Low down in the welded frame of a glass lathe, four rails run from front to rear and tie the frame together. Please design one rail that serves in all four places.

Two of them join the front and rear legs at either end of the machine. The legs are 50 mm square. The other two join the long lower rails, which are 30 mm high. In every place the facing surfaces are 330 mm apart, and the rail's centre is 175 mm above the floor.

An operator may put a foot on it, so allow 1 kN at the middle. Cables are strapped along the top of one. The frame is welded all round and then painted. Yearly need: 80.

One length fits all four places because the gap is 330 mm everywhere. The section follows from the two neighbours: 50 mm wide to match the legs, and 30 mm high to match the long rails. A 50 × 30 × 3 mm S235 tube laid flat does both.

With 1 kN at the middle, treated as resting freely on its ends, the moment is 1,000 × 330 / 4 = 83 N m. The flat tube has a section modulus of about 3,950 mm³, so the stress is 21 MPa. Turning it on edge would gain strength that nothing needs, and it would stand above the long rails.

The rail is sawn square and drilled once. That 4 mm hole underneath vents the tube, which the welds close at both ends. The flat top gives strapped cables a broad seat.

The part in CadQuery (millimetres):

```python
"""Cross rail. The origin is at its centre, 175 above the floor; Y points to the rear and Z up."""

import cadquery as cq

FRONT, REAR = -230, 200
BEAM_W, BEAM_H = 30, 50
TUBE_WALL, TUBE_R = 3, 4  # wall of all frame tubes
LEG = 50
VENT = 4  # vent of each closed tube
BED_DEPTH = REAR - FRONT

length = BED_DEPTH - 2 * LEG

bore = (
    cq.Workplane("XY")
    .box(BEAM_H - 2 * TUBE_WALL, length, BEAM_W - 2 * TUBE_WALL)
    .edges("|Y")
    .fillet(TUBE_R - TUBE_WALL)
)
vent = cq.Workplane("XY", origin=(0, 0, -BEAM_W / 2)).circle(VENT / 2).extrude(TUBE_WALL)

result = (
    cq.Workplane("XY")
    .box(BEAM_H, length, BEAM_W)
    .edges("|Y")
    .fillet(TUBE_R)
    .cut(bore)
    .cut(vent)
)
```
